- Cross beam of a laser cutter's moving gantry; guides the cutting head. 300 a year.
- Datum: middle of its underside; x right, y back, z up.
- Underneath: feet with M5 screws at x ±728 and ±822, y ±14. Through the feet, M4 screws on 26 x 26 about x ±755 hold the guide blocks; they are driven from above. Cable tray: M4 at x -80, 300, 680, y 11.
- On top, at z 40: a rail, M4 at 60 from x -660 to 660, y -7. End stops: M4 at x ±705.5, y -17.5 and 3.5. End plates: M5 at x ±730, ±790, ±838, y -14. Switch: M3 at x -701, y 18.
- Cables and a hose enter at the right end and leave rearward at x -590 and -260, and at the left end.
- Head 0.9 kg; gantry accelerates at 5 m/s². Keep it light.

Cables have to run inside and the weight counts, so this is a hollow extrusion in 6063-T6. At 50 x 40 and 1700 long it weighs 3.4 kg; a solid bar would weigh 9.2.

The walls follow the threads. The top is 6 mm for the rail's M4 screws, the floor 5 mm for the feet's M5, and the sides only 3. The second moment is about 178,000 mm⁴, so the head bends the beam 0.05 mm in the middle of 1510 (8.8 x 1510³ / (48 x 69,000 x 178,000)).

The guide blocks' screws sit below the beam. Holes of 8.5 mm run through top and floor, so that a 7 mm screw head drops through and bears on the foot. Two 22 mm holes in the back wall take grommets for the cables. The bar is sawn, drilled and tapped in a jig, then anodised.

The part in build123d (millimetres):

```python
"""X beam."""

import math
from build123d import *

X_TRAVEL = 1300
Y_TRAVEL = 900
OVERRUN = 7
RAIL_PITCH = 60
BLOCK = (57, 34, 24)
BLOCK_HOLES = 26
BUFFER = (12, 14)
STOP_T = 12
STOP_HOLES = 21
RAIL_X = 755
X_BEAM = (50, 40)
X_BEAM_END = 850
BEAM_WALL = 3
BEAM_SEAT = 6
BEAM_BACK = 50
X_RAIL_BACK = 43
X_RAIL_LENGTH = 1370
X_STOP, Y_STOP = ((travel + BLOCK[0] + STOP_T) / 2 + OVERRUN + BUFFER[1] for travel in (X_TRAVEL, Y_TRAVEL))
FOOT_SCREWS = [(x, y) for x in (728, 822) for y in (-14, 14)]
END_SCREWS = [(x, BEAM_BACK - 14) for x in (730, 790, 838)]
BEAM_PORTS, BEAM_PORT_D, BEAM_PORT_Z, TRAY_SCREWS = (-590, -260), 22, 19.5, (-80, 300, 680)
SENSOR_HOLE = 28
X_SENSOR_AT = (-673, 68)
TRAY_SCREW_Y = 11
Y = Vector(0, 1, 0)
Z = Vector(0, 0, 1)
SIDES = (1, -1)
CUT = Mode.SUBTRACT


def grid(a, b):
    """Four points on a rectangle about the origin."""
    return [(i * a / 2, j * b / 2) for i in SIDES for j in SIDES]


def tangents(before, corner, after, radius):
    """Where an arc of that radius leaves and joins the two lines at a corner, and its middle."""
    a, b = (before - corner).normalized(), (after - corner).normalized()
    half = math.radians(a.get_angle(b)) / 2
    return corner + a * (radius / math.tan(half)), corner + (a + b).normalized() * (radius / math.sin(half) - radius), corner + b * (radius / math.tan(half))


def outline(plane, corners):
    """A closed sketch through corners (u, v), or (u, v, radius) where they are rounded."""
    points, edges, ends = [Vector(*c[:2]) for c in corners], [], []
    for k, corner in enumerate(corners):
        if corner[2:] and corner[2]:
            arc = tangents(points[k - 1], points[k], points[(k + 1) % len(points)], corner[2])
            edges.append(Edge.make_three_point_arc(*arc))
            ends.append((arc[0], arc[2]))
        else:
            ends.append((points[k], points[k]))
    edges += [Edge.make_line(a[1], b[0]) for a, b in zip(ends, ends[1:] + ends[:1]) if (a[1] - b[0]).length > 1e-6]
    return plane * Face(Wire(edges))


def prism(plane, corners, length, mode=Mode.ADD):
    extrude(outline(plane, corners), amount=length, dir=plane.z_dir, mode=mode)


def rods(points, way, d, length, mode=Mode.ADD):
    with Locations([Plane(origin=p, z_dir=way).location for p in points]):
        Cylinder(d / 2, length, align=(Align.CENTER, Align.CENTER, Align.MIN), mode=mode)


def holes(points, way, d, depth):
    rods(points, way, d, depth, CUT)


def rail_holes(length):
    count = int((length - 30) // RAIL_PITCH) + 1
    return [(k - (count - 1) / 2) * RAIL_PITCH for k in range(count)]


def guide_holes(length, stop):
    """For a rail and its two stop blocks, from the rail's middle."""
    return [(x, 0) for x in rail_holes(length)] + grid(2 * stop, STOP_HOLES)


def beam_section(size, floor, corner):
    """Outline and hollow of an extrusion with a thick seat for the rail and thickened corners."""
    a, b = size[0] / 2, size[0] / 2 - BEAM_WALL
    low, high = floor, size[1] - BEAM_SEAT
    half = [(b - corner, low, 0.5), (b, low + corner, 0.5), (b, high - corner, 0.5), (b - corner, high, 0.5)] if corner else [(b, low, 0.5), (b, high, 0.5)]
    return [(-a, 0, 1), (a, 0, 1), (a, size[1], 1), (-a, size[1], 1)], half + [(-u, v, r) for u, v, r in half[::-1]]


X_BEAM_FLOOR = 5

outside, hollow = beam_section(X_BEAM, X_BEAM_FLOOR, 2)
start, top, back = Plane.YZ.offset(-X_BEAM_END), X_BEAM[1], X_BEAM[0] / 2
with BuildPart() as part:
    prism(start, outside, 2 * X_BEAM_END)
    prism(start, hollow, 2 * X_BEAM_END, CUT)
    holes([(x, X_RAIL_BACK - BEAM_BACK + y, top) for x, y in guide_holes(X_RAIL_LENGTH, X_STOP)], -Z, 4, BEAM_SEAT)
    holes([(X_SENSOR_AT[0] - SENSOR_HOLE, X_SENSOR_AT[1] - BEAM_BACK, top)], -Z, 3, BEAM_SEAT)
    for s in SIDES:
        holes([(s * RAIL_X + u, v, top) for u, v in grid(BLOCK_HOLES, BLOCK_HOLES)], -Z, 8.5, top)  # for the blocks' screws
        holes([(s * x, y, 0) for x, y in FOOT_SCREWS], Z, 5, X_BEAM_FLOOR)
        holes([(s * x, y - BEAM_BACK, top) for x, y in END_SCREWS], -Z, 5, BEAM_SEAT)
    holes([(x, back, BEAM_PORT_Z) for x in BEAM_PORTS], -Y, BEAM_PORT_D, BEAM_WALL)  # cable ways
    holes([(x, TRAY_SCREW_Y, 0) for x in TRAY_SCREWS], Z, 4, X_BEAM_FLOOR)

result = part.part
```
